Under an AGV, this part joins a slewing bearing to the axle below, carrying 29.4 kN indoors; 300 a year. From the steering axis, its top takes the bearing's inner ring (137 to 212 mm across, eight M8 screws on 170 mm from 0°, 6 mm dowels at 67.5° and 247.5°), M8x1 switches at 20.5° and 264.5° and 10 mm stop pins at 15.3° and 269.7°, all four on 270 mm, while toothed ring and limit screw pass 4 and 1 mm above. Below sit two lugs, 20 by 130 mm, at x = ±86 mm, with M8 threads at y = ±20 and ±48 mm and 6 mm dowels at ±34 mm, and a gearmotor of 148 N·m, 174 mm out at 17°, with a 40 mm pilot, four M5 threads on 52 mm at 45° and two 5 mm dowels on 50 mm along x, 6 mm proud. The drive's cables rise through the middle, inside the bearing's inner ring.

The lugs stand mostly under the bearing's ring, so the weight goes through as pressure and 10 mm of S355 is enough. It is laser cut, then tapped and machined, and painted.

The outline is a 310 mm disc with a lobe of 39 mm radius round the gearmotor, blended at 30 mm. A mirrored lobe stays empty.

The 40 mm bore alone centres the gearmotor. Its dowels stand in radial slots, 5.1 by 6 mm and 7 mm deep, and can take 148/0.05 = 2960 N each without fighting the pilot. Three of its screw holes are counterbored 5.5 mm, which sinks the 5 mm heads. The fourth lies under the ring's teeth and stays plain, for a hexagon head that a flat spanner reaches.

The lug screws are countersunk so that the bearing can lie over them. Outline, centre bore and pilot bores are chamfered 0.4 mm.

The part in FreeCAD (millimetres):

```python
"""Turning plate."""

import FreeCAD as App
import Part
from FreeCAD import Vector
from math import acos, asin, cos, degrees, hypot, radians, sin, sqrt


class Holes:
    def __init__(self, circle, count, start=0):
        self.circle = circle
        self.count = count
        self.start = start

    def angles(self):
        return [self.start + k * 360 / self.count for k in range(self.count)]

    def points(self, x=0, y=0):
        return [(x + u, y + v) for u, v in (polar(self.circle / 2, a) for a in self.angles())]


class Spur:
    def __init__(self, module, teeth, shift=0):
        self.module = module
        self.teeth = teeth
        self.shift = shift


def polar(radius, angle):
    return radius * cos(radians(angle)), radius * sin(radians(angle))


PLATE_T = 10
STEER_RANGE = 120
STOP_RANGE = 123  # where the steering meets its hard stops, behind the limit switches
CLEAR = {4: 4.5, 5: 5.5, 6: 6.6, 8: 9}
DOWEL_D = 6
DOWEL_PLAY, DOWEL_FLOAT = 0.05, 0.5  # a dowel slot's play across the dowel unless another is given, and the dowel's room each way along it
EDGE = 0.4  # break on the cut edges that a hand or a lead meets
RING_GEAR = Spur(2, 155, -0.5)
CABLE_BORE = 137
CHASSIS_HOLES = Holes(270, 8)
RING_ANGLE = 142.5  # where the limit dog stands
DOG_THREAD = 8
INNER_HOLES = Holes(170, 8)
INNER_DOWELS, DOWEL_SEAT = Holes(170, 2, 67.5), 7  # in blind holes of the plate
PLATE_D, LOBE_R, LOBE_BLEND = 310, 39, 30
PINION_GEAR = Spur(2, 20, 0)
LOBE_ANGLE = 17
PINION_CENTRES = RING_GEAR.module * ((RING_GEAR.teeth + PINION_GEAR.teeth) / 2 + RING_GEAR.shift)
LOBES = [polar(PINION_CENTRES, LOBE_ANGLE), polar(PINION_CENTRES, -LOBE_ANGLE)]
REDUCER_PILOT = 40
REDUCER_HOLES = Holes(52, 4, 45)
REDUCER_HEAD_D, REDUCER_HEAD_DEPTH = 9.5, 5.5
REDUCER_DOWELS, REDUCER_DOWEL_D, REDUCER_DOWEL_L = Holes(50, 2), 5, 12  # pressed into the reducer's flange, they back up the screws' grip against its torque
REDUCER_DOWEL_PLAY = 0.1  # both stand in radial slots under the plate, so that the pilot alone centres the reducer
SWITCH_PAST = 2  # a switch trips when the dog's edge reaches its middle, 1.7 degrees early, and stays covered up to the stop
SWITCH_ANGLES = (RING_ANGLE - STEER_RANGE - SWITCH_PAST, RING_ANGLE + STEER_RANGE + SWITCH_PAST)
SWITCH_THREAD = 8
STOP_D = 12
STOP_SHANK_D = 10
STOP_ANGLES = [RING_ANGLE + way * (STOP_RANGE + 2 * degrees(asin((DOG_THREAD + STOP_D) / 2 / CHASSIS_HOLES.circle))) for way in (-1, 1)]
LUG_X = 76
LUG_T = 20
LUG_SCREWS = (-48, -20, 20, 48)
LUG_DOWELS = (-34, 34)


def plain_holes(d, depth, points):
    return [Part.makeCylinder(d / 2, depth, Vector(x, y, PLATE_T - depth)) for x, y in points]


def dowel_slot(d, play=DOWEL_PLAY):
    """The slot in which a dowel is free along x."""
    r = (d + play) / 2
    end = d / 2 + DOWEL_FLOAT
    x = end - r
    return Part.Face(Part.Wire([
        Part.LineSegment(Vector(-x, -r, 0), Vector(x, -r, 0)).toShape(),
        Part.Arc(Vector(x, -r, 0), Vector(end, 0, 0), Vector(x, r, 0)).toShape(),
        Part.LineSegment(Vector(x, r, 0), Vector(-x, r, 0)).toShape(),
        Part.Arc(Vector(-x, r, 0), Vector(-end, 0, 0), Vector(-x, -r, 0)).toShape(),
    ]))


SWITCH_POINTS, STOP_POINTS = ([polar(CHASSIS_HOLES.circle / 2, a) for a in angles] for angles in (SWITCH_ANGLES, STOP_ANGLES))
LUG_SCREW_POINTS, LUG_DOWEL_POINTS = ([(way * (LUG_X + LUG_T / 2), y) for way in (1, -1) for y in row] for row in (LUG_SCREWS, LUG_DOWELS))
COVERED_SCREW, *OPEN_SCREWS = sorted(REDUCER_HOLES.points(*LOBES[0]), key=lambda p: hypot(*p))
SUNK_SCREWS = [(x, way * y) for way in (1, -1) for x, y in OPEN_SCREWS]
REDUCER_SLOT_DEPTH = REDUCER_DOWEL_L / 2 + 1
SINK_D = {6: 13.44, 8: 17.92}  # ISO 10642 heads


def blend_arc(centre, start, end):
    middle = centre + ((start + end) * 0.5 - centre).normalize() * LOBE_BLEND
    return Part.Arc(start, middle, end).toShape()


def plate_outline():
    lobe = Vector(LOBES[0][0], LOBES[0][1], 0)
    side = lobe.x + LOBE_R / 2  # the straight edge between the lobes
    reach = LOBE_R + LOBE_BLEND

    # centres of the blends from the disc to the lobe and from the lobe to the straight edge
    r = PLATE_D / 2 + LOBE_BLEND
    turn = degrees(acos((r**2 + PINION_CENTRES**2 - reach**2) / (2 * r * PINION_CENTRES)))
    outer = Vector(*polar(r, LOBE_ANGLE + turn), 0)
    x = side + LOBE_BLEND
    inner = Vector(x, lobe.y - sqrt(reach**2 - (x - lobe.x)**2), 0)

    p1 = outer * (PLATE_D / 2 / r)
    p2 = lobe + (outer - lobe) * (LOBE_R / reach)
    p3 = lobe + (inner - lobe) * (LOBE_R / reach)
    p4 = Vector(side, inner.y, 0)
    half = [
        blend_arc(outer, p1, p2),
        Part.Arc(p2, lobe + Vector(LOBE_R, 0, 0), p3).toShape(),
        blend_arc(inner, p3, p4),
    ]
    edges = half + [e.mirror(Vector(0, 0, 0), Vector(0, 1, 0)) for e in half]
    edges.append(Part.LineSegment(p4, Vector(p4.x, -p4.y, 0)).toShape())
    edges.append(Part.Arc(p1, Vector(-PLATE_D / 2, 0, 0), Vector(p1.x, -p1.y, 0)).toShape())
    return Part.Face(Part.Wire(Part.sortEdges(edges)[0]))


# the mouths of the small holes are broken too; that is left undrawn
plate = plate_outline().extrude(Vector(0, 0, PLATE_T))
plate = plate.cut(
    plain_holes(CABLE_BORE, PLATE_T, [(0, 0)])
    + plain_holes(REDUCER_PILOT, PLATE_T, LOBES)  # the second lobe stays empty
)
plate = plate.makeChamfer(EDGE, [e for e in plate.Edges if abs(e.CenterOfMass.z - PLATE_T / 2) > 1])

plate = plate.cut(
    plain_holes(CLEAR[5], PLATE_T, [p for lobe in LOBES for p in REDUCER_HOLES.points(*lobe)])
    + plain_holes(8, PLATE_T, INNER_HOLES.points())
    + plain_holes(SWITCH_THREAD, PLATE_T, SWITCH_POINTS)
    + plain_holes(STOP_SHANK_D, PLATE_T, STOP_POINTS)
    + plain_holes(DOWEL_D, DOWEL_SEAT, INNER_DOWELS.points())
    + plain_holes(DOWEL_D, PLATE_T, LUG_DOWEL_POINTS)
    + plain_holes(CLEAR[8], PLATE_T, LUG_SCREW_POINTS)
)

sink_r = SINK_D[8] / 2 + 0.2
sinks = [Part.makeCone(0, sink_r, sink_r, Vector(x, y, PLATE_T - sink_r)) for x, y in LUG_SCREW_POINTS]
slot = dowel_slot(REDUCER_DOWEL_D, REDUCER_DOWEL_PLAY).extrude(Vector(0, 0, REDUCER_SLOT_DEPTH))
slots = [slot.translated(Vector(x, y, 0)) for x, y in REDUCER_DOWELS.points(*LOBES[0])]
plate = plate.cut(plain_holes(REDUCER_HEAD_D, REDUCER_HEAD_DEPTH, SUNK_SCREWS) + sinks + slots)

result = plate
Part.show(result)
```
